To empty a robot vacuum cleaner, the owner lifts out its dust bin by this cover, sees how full it is and opens it with a thumb. Taking the middle of the bin's rim as origin (mm), the bin is 124 x 132 outside with 10 mm corners, walls 1.5 thick and a flange 1.5 wide; a foam strip, 2 thick and glued under the cover, should be squeezed to 1.4 on the rim and then pushes back with 6 N. On each long side, 65 from the middle, ribs offer a catch 6.8 below the rim; a filter cloth, 104 x 54, lies 5.6 below it, centred 34 toward one end, and must be held down. The robot's lid comes down to 3 above the rim, soft seals under the bin push it up against the shut lid, and finger room lies beside the bin's middle. The bin carries 50 g of dust, and 100,000 are made a year.

Seeing the dust calls for clear plastic, and the catches need some spring: clear ABS, moulded.

The plate is 1.5 mm thick and sits 1.4 mm above the rim, so its top is drawn 0.1 mm under the lid; the seals under the bin close this gap, and the lid then holds the bin down. A frame below it centres it in the bin with 0.3 mm of play.

Two hooks, 8 mm wide, 1.25 thick and 8.7 long, bite 0.6 mm under the bin's ribs. On rigid roots, bending them would take about 8 N (strain 1.5%), or 0.075 mm per N. But they hang from strips of the tabs, 3 mm wide and 1.5 thick, which give by roughly another 0.05 mm per N, so it takes about 0.6 / 0.125 = 5 N. Over a flank at 40° from level, each holds 5 / tan 40° = 6 N before friction, and about 12 N with a friction of 0.3. Even without friction the two hold 12 N together, over the foam's 6 N and the dust. Tabs above them stand out 5 mm for the thumb. Openings in the tabs let the mould's steel form the barbs without slides.

Two long ribs stiffen the plate and press the cloth by 0.15 mm. All is symmetric about the middle, so the cover fits either way round.

CAD program (CadQuery, mm):

```python
"""Bin cover, in the robot's coordinates: the middle of the bin's rim lies at (0, -24, 62.8). Its two hooks hold about 12 N each, against the seal's 6 N in all, so the bin can be lifted by the tabs; a thumb under one tab opens it."""

import math
import cadquery as cq

THIN = 1.5
DRAFT, FINE = 1, 0.6  # draft of walls, and of ribs, bosses and bores
BIN_W = 124
BIN_FRONT = 42
BIN_REAR = -90
BIN_CORNER = 10
BIN_MID, BIN_FLANGE = (BIN_FRONT + BIN_REAR) / 2, 1.5  # hooks and ribs are symmetric about it, so the cover fits either way round; the rim's flange
BIN_SHELF = 46.5
BIN_RIM = 62.8
COVER_Z = 64.2
LATCH_X, LATCH_Z, LATCH_W, LATCH_BITE, LATCH_FLANK = 65, 56, 8, 0.6, 40  # where the cover's hooks catch on the bin's ribs; flank from level
FILTER, FILTER_Z, FILTER_T, CLOTH_T = (104, 54, 7), 55, 1.2, 1  # frame: length, width, corner; its seat, a weir against the dust; thicknesses
FILTER_SPIGOT = (3.6, 3.5)
FILTER_BAR = 1.4


def lean(height, draft=DRAFT):
    return height * math.tan(math.radians(draft))


def oblong(width, length, corner):
    return cq.Sketch().rect(width, length).vertices().fillet(corner)


def bin_outline(grow):
    return oblong(BIN_W + 2 * grow, BIN_FRONT - BIN_REAR + 2 * grow, BIN_CORNER + grow)


def level(z):
    """A workplane at height z, centred on the bin."""
    return cq.Workplane("XY", origin=(0, BIN_MID, z))


LATCH_BARB_Z = LATCH_Z - lean(LATCH_BITE, LATCH_FLANK) - 0.05
FILTER_CELL = (FILTER[0] - 2 * FILTER_SPIGOT[0] - FILTER_BAR) / 4

# In the cover's tabs, outside its seal; the steel that forms the hooks' barbs passes through them.
window_in, window_out = BIN_W / 2 + BIN_FLANGE + 0.1, LATCH_X + 0.45
window_x = (window_in + window_out) / 2
latch_windows = (
    level(COVER_Z + THIN)
    .pushPoints([(-window_x, 0), (window_x, 0)])
    .rect(window_out - window_in, LATCH_W + 0.8)
    .extrude(LATCH_BARB_Z - 0.15 - COVER_Z - THIN, taper=DRAFT)
)

tip, barb, plug_end = LATCH_X - 0.1 - LATCH_BITE, LATCH_BARB_Z, BIN_RIM - 2
hook = [(LATCH_X + 0.6, barb - 2.4), (LATCH_X + 1.4, barb - 2.4), (LATCH_X + 1.55, COVER_Z), (LATCH_X + 0.3, COVER_Z),
        (LATCH_X + 0.15, barb + lean(LATCH_BITE + 0.25, LATCH_FLANK)), (tip, barb), (tip, barb - 0.3)]
right_hook = (
    cq.Workplane("XZ")
    .polyline(hook)
    .close()
    .extrude(-BIN_REAR)
    .intersect(level(COVER_Z).rect(2 * BIN_W, LATCH_W).extrude(BIN_SHELF - COVER_Z, taper=FINE))
)

# only centres it, with 0.3 of play
plug = (
    level(COVER_Z)
    .placeSketch(bin_outline(-THIN - 0.3))
    .extrude(plug_end - COVER_Z, taper=DRAFT)
    .faces("<Z")
    .edges()
    .chamfer(0.4)
    .cut(level(plug_end).placeSketch(bin_outline(-THIN - 1.5)).extrude(COVER_Z - plug_end, taper=DRAFT))
)

# stiffen it against the seal, and hold the filter down
ribs = (
    level(COVER_Z)
    .pushPoints([(-FILTER_CELL, 0), (FILTER_CELL, 0)])
    .rect(1.3, BIN_FRONT - BIN_REAR - 5.2)
    .extrude(FILTER_Z + FILTER_T + 0.85 * CLOTH_T - COVER_Z, taper=FINE)
)

# thumb tabs
tabs = level(COVER_Z).placeSketch(oblong(2 * (LATCH_X + 3.5), LATCH_W + 12, 3)).extrude(THIN, taper=DRAFT)

result = (
    level(COVER_Z)
    .placeSketch(bin_outline(BIN_FLANGE))
    .extrude(THIN, taper=DRAFT)
    .union(tabs)
    .cut(latch_windows)
    .union(right_hook)
    .union(right_hook.mirror("YZ"))
    .union(plug)
    .union(ribs)
)
```
